Every toy quadcopter that passes its test flight gets an inspection mark on its belly, 100,000 a year.

The belly is flat ABS between two rails, which stand 12.8 mm apart and 0.8 mm proud of it. Five vent slots cross it, each 10.2 × 1.3 mm, at 0, ±4.6 and ±9.2 mm from the middle. The inner three are blocked from inside and may be covered; the outer two must stay open. The mark is centred 2 mm aft of the middle. It is applied by hand, in any rotation, and has to survive being handled by children.

A disc has no right way round, so the operator can place it without turning it. At 10.4 mm across it leaves 1.2 mm to each rail. Centred 2 mm aft, it ends 7.2 mm from the middle, short of the outer slot, whose edge is at 8.5 mm.

It is die cut from self-adhesive PET film, which resists rubbing better than paper. At 0.1 mm it lies well below the rails, which shield its edge.

The model, in build123d:

```python
"""Sticker."""

from build123d import *

STICKER_D = 10.4
STICKER_T = 0.1
UP = (Align.CENTER, Align.CENTER, Align.MIN)

with BuildPart() as sticker:
    Cylinder(STICKER_D / 2, STICKER_T, align=UP)

result = sticker.part
```
